We are moulding our own 60 x 60 x 25 mm fan and need its frame, 30,000 a year, V-0 plastic.

Datum: centre of the outlet face, z toward the inlet. Mounting holes: 4.3 mm, right through, on a 50 mm square. Thread-forming 5 mm screws enter them 7.2 mm from the outlet side.

The impeller's blades run at a 27.6 mm radius from z = 5 to 21.8, at up to 8,000 rpm; keep 0.5 to 1 mm at the tips. The motor's 8 mm bearing tube, from z = 4.5 up, is bonded in. Its coils rest at z = 11.5; below them the motor leaves a 12.6 mm hole for your support. A retaining ring is pushed onto the shaft from the outlet side afterwards.

Four 1.4 mm wires start at the motor and must leave near x = 27, y = 20, held against tugs. A steel plate covers the outlet face outside a 55 mm window, so they must pass below its surface.

PBT with 30% glass, V-0, is stiff and keeps its size near a warm motor. The mould opens along the axis, and four slides form the waist between two 4 mm flanges.

The throat starts at a 28.3 mm radius and opens at 0.7° draft, so the tip gap is 0.7 to 0.9 mm up to z = 18. Above that the blades stand in the inlet's bell mouth, where the gap misses the target and grows to as much as 2.5 mm. Before the mould is cut, BELL_L must come down from 7 to 3: the throat then runs on to z = 22, past the blades, and the gap at their top is 28.3 + 17.8 x tan 0.7° - 27.6 = 0.9 mm. Bell mouths widen both ends, cut flat at the sides where the frame is only 60 mm wide.

Four struts, 4 mm deep, carry a 31 mm motor base, 1 mm clear of the blades. Its 12 mm boss rises to z = 11.5 to support the coils. The boss has an 8.1 mm bore for the glued tube, and the bore stays open at the outlet for the retaining ring.

One strut is 5.6 mm wide instead of 2.6 and has a 3 x 3 mm channel, which takes the wires two by two below the steel plate. They are then pressed singly through a 1.3 mm slit into an eye in the flange, which holds them. Tubes of 7 mm surround the screw holes.

The model, in FreeCAD:

```python
"""Fan frame."""

import math
import FreeCAD as App
import Part
from FreeCAD import Vector

FAN, FAN_T, FAN_R, FAN_PITCH, FAN_HOLE, FLANGE = 60, 25, 4, 50, 4.3, 4
THROAT_R, BELL_R, BELL_L, RING_R, CONE_R = 28.3, 31.5, 7, 30, 32.5  # duct, and the ring round it
FLAT, FLAT_W, TUBE_D = 29.6, 24.5, 7  # flats and corner tubes between the flanges
DIMPLE_AT, DIMPLE_D = (20.3, 27), 3.2  # beside each corner hole
EYE_X, EYE_TOP, EYE_BOSS_R, SLIT_Y, SLIT_W = 29, 22.5, 3.9, 16.5, 1.3  # an eye for the lead in each flange, behind a hook
LEAD_ANGLE, LEAD_W, LEAD_START = 35, 3, 10  # the channel that carries the wires along a strut
SPIDER_T, SPIDER_WALL, STRUT_W, LEAD_STRUT_W, MOTOR_BASE_D = 4, 1.6, 2.6, 5.6, 31
BOSS_D = 12
BOSS_TOP = 11.5
MOTOR_TUBE_D = 8
GLUE_PLAY = 0.1  # the motor's tube slips into its seat and is bonded there
DRAFT = 0.7


def polygon(points):
    """The flat face inside a closed outline."""
    return Part.Face(Part.makePolygon(points + points[:1]))


def turned(*points):
    """The body that an outline of (r, z) sweeps about z."""
    return polygon([Vector(r, 0, z) for r, z in points]).revolve(Vector(0, 0, 0), Vector(0, 0, 1), 360)


def turn(body, angle):
    """The body, turned about z."""
    return body.rotated(Vector(0, 0, 0), Vector(0, 0, 1), angle)


def block(length, width):
    """A block as high as the frame, centred on z."""
    return Part.makeBox(length, width, FAN_T, Vector(-length / 2, -width / 2, 0))


def round_corners(body, radius):
    """The block, with its upright edges rounded."""
    return body.makeFillet(radius, [e for e in body.Edges if e.BoundBox.ZLength > FAN_T / 2])


def slope(length, angle=DRAFT):
    return length * math.tan(math.radians(angle))


def fan_duct():
    """The air's way through the frame: a throat, and two bell mouths that the sides cut flat."""
    throat_top = THROAT_R + slope(FAN_T - BELL_L - SPIDER_T)
    side = THROAT_R + 0.1
    front, rear = side + slope(SPIDER_T), side + slope(FAN_T - SPIDER_T)
    duct = turned((0, 0), (BELL_R, 0), (THROAT_R, SPIDER_T), (throat_top, FAN_T - BELL_L), (BELL_R, FAN_T), (0, FAN_T))
    duct = turn(duct, LEAD_ANGLE)  # the seam goes under a strut
    outline = [(-front, 0), (front, 0), (side, SPIDER_T), (rear, FAN_T), (-rear, FAN_T), (-side, SPIDER_T)]
    sides = polygon([Vector(x, -FAN, z) for x, z in outline]).extrude(Vector(0, 2 * FAN, 0))
    return duct.common(sides).common(turn(sides, 90))


def waist():
    """The room between the two flanges, which are drafted toward their rims."""
    inner, reach = FAN_PITCH / 2, 20
    lean = slope(reach, 1)
    room = turned((inner, FLANGE), (inner + reach, FLANGE - lean), (inner + reach, FAN_T - FLANGE + lean), (inner, FAN_T - FLANGE))
    return turn(room, math.degrees(math.atan2(SLIT_Y, EYE_X)))  # the seam goes where the slit opens the flanges


def lead_eyes():
    """An eye through each flange, with a slit by which the wires go in one at a time; the lead takes the one at the outlet."""
    x0, y0 = FAN_PITCH / 2, SLIT_Y - SLIT_W / 2
    slit = Part.makeBox(FAN / 2 - x0, SLIT_W, FAN_T, Vector(x0, y0, 0))
    eye = round_corners(Part.makeBox(EYE_X - x0, EYE_TOP - y0, FAN_T, Vector(x0, y0, 0)), 0.6)
    return (
        eye.fuse(slit)
        .cut(Part.makeCylinder(CONE_R, FAN_T))
        .cut(Part.makeCylinder(EYE_BOSS_R, FAN_T, Vector(FAN_PITCH / 2, FAN_PITCH / 2, 0)))
    )


def lead_channel():  # along the strut, and deeper through the wall, so that the wires lie well below the steel plate
    outline = [(LEAD_START, 0), (CONE_R + 0.5, 0), (CONE_R + 0.5, FLANGE - 0.2), (RING_R, FLANGE - 0.2), (THROAT_R, LEAD_W), (LEAD_START, LEAD_W)]
    channel = polygon([Vector(x, -LEAD_W / 2, z) for x, z in outline]).extrude(Vector(0, LEAD_W, 0))
    return turn(channel, LEAD_ANGLE)


def strut(width):
    """A strut along x, from the motor's base into the wall, that narrows toward z = 0."""
    top, foot = width / 2, width / 2 - slope(SPIDER_T, 1)
    outline = [(-foot, 0), (foot, 0), (top, SPIDER_T), (-top, SPIDER_T)]
    return polygon([Vector(BOSS_D, y, z) for y, z in outline]).extrude(Vector(BELL_R + 0.5 - BOSS_D, 0, 0))


def motor_well():  # hollows the motor's base round its boss
    rim, floor = MOTOR_BASE_D / 2 - SPIDER_WALL, SPIDER_WALL
    return turned((BOSS_D / 2 + 0.1, floor), (rim - 0.1, floor), (rim, SPIDER_T), (BOSS_D / 2, SPIDER_T))


def corner_hole():
    """Right through the frame, drafted toward both faces and countersunk there."""
    waist_r, mouth = FAN_HOLE / 2, FAN_HOLE / 2 + slope(FAN_T / 2, 0.5)
    return turned((0, 0), (mouth + 0.4, 0), (mouth, 0.4), (waist_r, FAN_T / 2), (mouth, FAN_T - 0.5), (mouth + 0.5, FAN_T), (0, FAN_T))


bore = (MOTOR_TUBE_D + GLUE_PLAY) / 2

# corner tube, with the web that ties it to the ring
arc_x, arc_y = TUBE_D / 2 * math.cos(math.radians(120)), TUBE_D / 2 * math.sin(math.radians(120))
start, end = Vector(arc_x, -arc_y, 1), Vector(arc_x, arc_y, 1)
arc = Part.Arc(start, Vector(TUBE_D / 2, 0, 1), end).toShape()
web = Part.makePolygon([end, Vector(-6.6, 0, 1), start])
tube = (
    Part.Face(Part.Wire([arc] + web.Edges))
    .extrude(Vector(0, 0, FAN_T - 2))
    .translated(Vector(FAN_PITCH / math.sqrt(2), 0, 0))
)

# the ring between the flanges, with a flat on each side
ring = (
    turned((0, 3), (CONE_R, 3), (CONE_R, FLANGE), (RING_R, 2 * FLANGE), (RING_R, FAN_T - BELL_L - 2), (CONE_R, FAN_T - FLANGE), (CONE_R, FAN_T - 3), (0, FAN_T - 3))
    .common(block(2 * FLAT, 2 * FLAT))
    .fuse(block(2 * FLAT, FLAT_W))
    .fuse(block(FLAT_W, 2 * FLAT))
)

# two flanges
frame = round_corners(block(FAN, FAN), FAN_R).cut(waist()).fuse(ring)
for k in range(4):
    frame = frame.fuse(turn(tube, 45 + 90 * k))
frame = frame.cut(fan_duct())

# motor base and struts
base = turned((0, 0), (MOTOR_BASE_D / 2 - slope(SPIDER_T, 1), 0), (MOTOR_BASE_D / 2, SPIDER_T), (0, SPIDER_T))
frame = frame.fuse(turn(base, LEAD_ANGLE))  # the seam goes under a strut
for k, width in enumerate((LEAD_STRUT_W, STRUT_W, STRUT_W, STRUT_W)):
    frame = frame.fuse(turn(strut(width), LEAD_ANGLE + 90 * k))
frame = (
    frame.cut(motor_well())
    .fuse(turned((0, SPIDER_T), (BOSS_D / 2, SPIDER_T), (BOSS_D / 2 - 0.1, BOSS_TOP), (0, BOSS_TOP)))
    .cut(turned((0, 0), (bore, 0), (bore, BOSS_TOP - 0.4), (bore + 0.4, BOSS_TOP), (0, BOSS_TOP)))  # open for the shaft's ring
    .cut(lead_eyes())
    .cut(lead_channel())
)

dimples = [(sx * DIMPLE_AT[0], sy * DIMPLE_AT[1]) for sx in (-1, 1) for sy in (-1, 1)]
dimples += [(sx * DIMPLE_AT[1], sy * DIMPLE_AT[0]) for sx, sy in ((-1, 1), (-1, -1), (1, -1))]
for x, y in dimples:
    frame = frame.cut(Part.makeCylinder(DIMPLE_D / 2, 0.3, Vector(x, y, FAN_T - 0.3)))

for x in (-FAN_PITCH / 2, FAN_PITCH / 2):
    for y in (-FAN_PITCH / 2, FAN_PITCH / 2):
        frame = frame.cut(corner_hole().translated(Vector(x, y, 0)))

result = frame.removeSplitter()
Part.show(result)
```
